Four small lead-screw drives lie side by side in a prosthetic palm. This part closes their finger end. Datum: the middle of the row, at the screws' height.
- Screws at ±6.5 and ±19.5 mm, each in a flanged bearing of 6 mm outside diameter.
- Three of them push forward, a single one with up to 150 N and all three with up to 370 N together, through 8 mm thrust bearings on the rear face. The third drive from the thumb side pushes the other way.
- Motors 10 mm above the screws; their plugs need 8.5 mm windows.
- Beside each screw, two 2 mm guide rods at ±4.8, 2.3 up. Beside the three forward-pushing screws, two 0.8 mm cords at ±4.5, 1.4 down.
- Two M2-threaded pillars at ±13, 5.6 up, set the distance to the rear plate.
- The hand's bed is 52.6 mm wide, with its floor 6.5 down and a wall in front. Before each screw the wall has a recess 11 mm wide and 0.9 deep, from 4 down to the wall's top, for the bearing flanges and screw ends that stand 0.6 proud of this part. Screws come up through the floor at ±13.
- A circuit board rests 16.8 up, with one screw in the middle.
- 100 a year.

Bearings and rods must line up with a second plate, so what matters here is the position of the holes. The outline is laser-cut from 3.42 mm aluminium; then the 5.99 mm bearing seats and the 2.07 mm rod holes are reamed in one set-up. The rods slide in here, which lets the plate go on last over all eight.

The three forward drives push with up to 370 N together. The plate passes this to the wall in front of it, beside and below the recesses. It is 52 mm wide and 22.5 high, 0.3 mm clear of the bed at each side. Before a screw it bridges the recess. Even if it rested only on the wall at both sides, 13 mm apart, 150 N would bend it with 150 × 13 / 4 = 490 N mm. The 6.25 mm of metal above and below a bearing seat then sees 490 / (6.25 × 3.42² / 6) = 40 MPa; 6061-T6 yields at about 240.

The 8.5 mm windows leave 4.5 mm between them and 2.75 mm to the bearing seats. Cord holes are 1.5 mm, and the reversed drive has none. Two countersinks keep the pillars' screws flush with the front face. Threads in the lower edge take the screws from the floor, and a small lug on top carries the board.

CAD program (build123d, mm):

```python
"""Front plate. X runs away from the thumb side, Y up, Z forward from the rear face; the brief's datum lies at x = 2.5, y = -13."""

from build123d import *

SUNK_HEAD = {2: (4.5, 1.25, 1.3), 3: (6.7, 1.85, 2)}
CLEAR = {1.6: 1.8, 2: 2.4, 3: 3.4}
DRIVES = ("index", "middle", "thumb", "ring")  # from the thumb side; the last also pulls the little finger
BLOCK_Y, DRIVE_PITCH, MOTOR_Z = 2.5, 13, -3
MODULE = 0.5
PINION_TEETH = 17
WHEEL_TEETH = 23
SCREW_Z = MOTOR_Z - MODULE * (PINION_TEETH + WHEEL_TEETH) / 2
DRIVE_Y = {name: BLOCK_Y + (k - 1.5) * DRIVE_PITCH for k, name in enumerate(DRIVES)}
BEARING_D = 6
BEARING_SEAT = BEARING_D - 0.01  # N7
ROD_D = 2.02
ROD_AT = (4.8, 2.3)
STRAND_AT = (4.5, -1.4)
STRAND_HOLE = 1.5
PLATE_THICK = 3.42
PLATE_CORNER = 4
PLATE_Z = (-19.5, 3)
LEAD_WINDOW = 8.5  # a motor's plug passes it; the slit bush goes round the lead afterwards
SPACER_Z = -7.4
BETWEEN_Y = (BLOCK_Y - DRIVE_PITCH, BLOCK_Y + DRIVE_PITCH)  # spacers and fixing screws stand between the drives
BOARD_Z = 3.8


def turned(profile, axis=Axis.X):
    """A solid of revolution from (length, radius) corners."""
    corners = [(s, 0, r) if axis == Axis.X else (r, 0, s) for s, r in profile]
    return Solid.revolve(Face(Wire.make_polygon(corners)), 360, axis)


def countersink(size, depth):
    """The hole for a countersunk screw whose head lies flush at z = 0."""
    head, height, _ = SUNK_HEAD[size]
    bore = CLEAR[size] / 2
    return turned([(3, 0), (3, head / 2 + 0.1), (0.1, head / 2 + 0.1), (bore - head / 2, bore), (-depth, bore), (-depth, 0)], Axis.Z)


def facing(at, direction):
    """A place whose Z points that way."""
    return Location(Plane(at, z_dir=direction))


def pair(offset, y=0.0, z=0.0):
    return [(y + side * offset[0], z + offset[1]) for side in (-1, 1)]


def rod_holes():
    return [p for y in DRIVE_Y.values() for p in pair(ROD_AT, y, SCREW_Z)]


def strand_holes():
    return [p for name, y in DRIVE_Y.items() if name != "thumb" for p in pair(STRAND_AT, y, SCREW_Z)]


def on_drives(z):
    return [(y, z) for y in DRIVE_Y.values()]


SPACER_HOLES = [(y, SPACER_Z) for y in BETWEEN_Y]
ROD_SLIP = ROD_D + 0.05
EDGE_THREAD = 4.2


def plate_outline(lugs=()):
    with BuildSketch() as outline:
        with Locations((BLOCK_Y, sum(PLATE_Z) / 2)):
            RectangleRounded(4 * DRIVE_PITCH, PLATE_Z[1] - PLATE_Z[0], PLATE_CORNER if lugs else DRIVE_PITCH / 2)
        for y in lugs:
            with Locations((y, PLATE_Z[1])):
                Rectangle(4.5, 2 * (BOARD_Z - PLATE_Z[1]))
    return outline.sketch


def edge_holes(lugs):
    """Mouth and direction of the tapped holes in a plate's edges."""
    return [*((Vector(y, PLATE_Z[0], PLATE_THICK / 2), Vector(0, 1, 0)) for y in BETWEEN_Y), *((Vector(y, BOARD_Z, PLATE_THICK / 2), Vector(0, -1, 0)) for y in lugs)]


thickness = PLATE_THICK
holes = [(BEARING_SEAT, on_drives(SCREW_Z)), (LEAD_WINDOW, on_drives(MOTOR_Z)), (STRAND_HOLE, strand_holes()), (ROD_SLIP, rod_holes())]
lugs = [BLOCK_Y]
sunk = SPACER_HOLES

with BuildPart() as piece:
    extrude(plate_outline(lugs), thickness)
    for d, places in holes:
        with Locations(*places):
            Hole(d / 2)
    for place in sunk:
        add(Pos(*place, thickness) * countersink(2, thickness), mode=Mode.SUBTRACT)
    if lugs:
        tapped = turned([(0, 0), (0, 1), (EDGE_THREAD, 1), (EDGE_THREAD, 0.8), (EDGE_THREAD + 0.7, 0.8), (EDGE_THREAD + 1.2, 0)], Axis.Z)
        add([facing(*mouth) * tapped for mouth in edge_holes(lugs)], mode=Mode.SUBTRACT)

result = piece.part
```
